The top of a ventilated transformer case needs a lid that sheds dripping water and lifts off for service. It carries only its own weight. Quantity: 500 a year.

Datum: x and y from the case centre; z = 0 is the top of the case, 610 above the floor.

- Side walls: outer faces at x ±256, upper edges at z −3. Each holds two M6 nuts at y ±131, z −18, with screws from outside.
- Corner posts: outer faces at y ±169.
- Front and back panels lean inward and end at y ±127, z −63. Warm air leaves over those edges and out under the lid, so at least 30 mm of height must stay open there.

Four downturned lips on one sheet make a lid with no seam on top. It is 1.5 mm DC01 steel, laser-cut, folded and painted.

The side lips clear the walls by 0.4 mm and spring shut under their screws. The front and back lips stand 5 mm proud of the posts, so water drips off outside the case. All lips are 28 mm deep. That leaves 6 mm of metal below the 8 mm screw holes, and 35 mm of height above the panel edges for air.

The long lips close over the ends of the short ones with a 0.3 mm gap, so the corners need no weld. Small reliefs where the bends meet let the sheet fold without tearing.

The part in OpenSCAD (millimetres):

```openscad
// Cover. Top face on z = 0; the long lips close over the ends of the short ones.

$fn = 96;

WIDTH = 512;
DEPTH = 338;
HEIGHT = 610;
PANEL_T = 1.5;
RELIEF = 1;  // how far a cut edge stays back from a bend
LIP_PLAY = 0.4;  // between each side lip and its wall; the lips spring shut under their screws
COVER_LIP = 28;
COVER_OVERHANG = 5;
CORNER_GAP = 0.3;
COVER_SCREW_Y = 131;
COVER_SCREW_Z = 592;
SCREW_HOLE = 8;
COVER_W = WIDTH + 2 * (PANEL_T + LIP_PLAY);
COVER_D = DEPTH + 2 * COVER_OVERHANG;

notch = 2 * (2 * PANEL_T + RELIEF);
eps = 0.01;

// Upright section with its two top corners rounded.
module section(w, bottom, top, r) {
    hull() {
        translate([-w / 2, bottom]) square([w, 1]);
        for (s = [-1, 1])
            translate([s * (w / 2 - r), top - r]) circle(r);
    }
}

// Block with all four top edges rounded.
module block(w, d, bottom, top, r) {
    intersection() {
        rotate([90, 0, 0])
            linear_extrude(d + 2, center = true) section(w, bottom, top, r);
        rotate([90, 0, 90])
            linear_extrude(w + 2, center = true) section(d, bottom, top, r);
    }
}

// The same cutter at all four corners.
module corners() {
    for (a = [0, 1], b = [0, 1])
        mirror([a, 0, 0]) mirror([0, b, 0]) children();
}

module cover() {
    difference() {
        block(COVER_W, COVER_D, -COVER_LIP, 0, 2 * PANEL_T);
        block(COVER_W - 2 * PANEL_T, COVER_D - 2 * PANEL_T,
              -COVER_LIP - eps, -PANEL_T, PANEL_T);

        // bend relief at the corners
        corners()
            translate([COVER_W / 2, COVER_D / 2, 0])
                cube(notch, center = true);

        // gap between the short lips and the long ones
        corners()
            translate([COVER_W / 2 - notch / 2, COVER_D / 2 - PANEL_T, -COVER_LIP - eps])
                mirror([0, 1, 0])
                    cube([notch, CORNER_GAP, COVER_LIP - PANEL_T]);

        // screw holes through the short lips
        for (s = [-1, 1])
            translate([0, s * COVER_SCREW_Y, COVER_SCREW_Z - HEIGHT])
                rotate([0, 90, 0])
                    cylinder(h = COVER_W + 2 * eps, r = SCREW_HOLE / 2, center = true);
    }
}

cover();
```
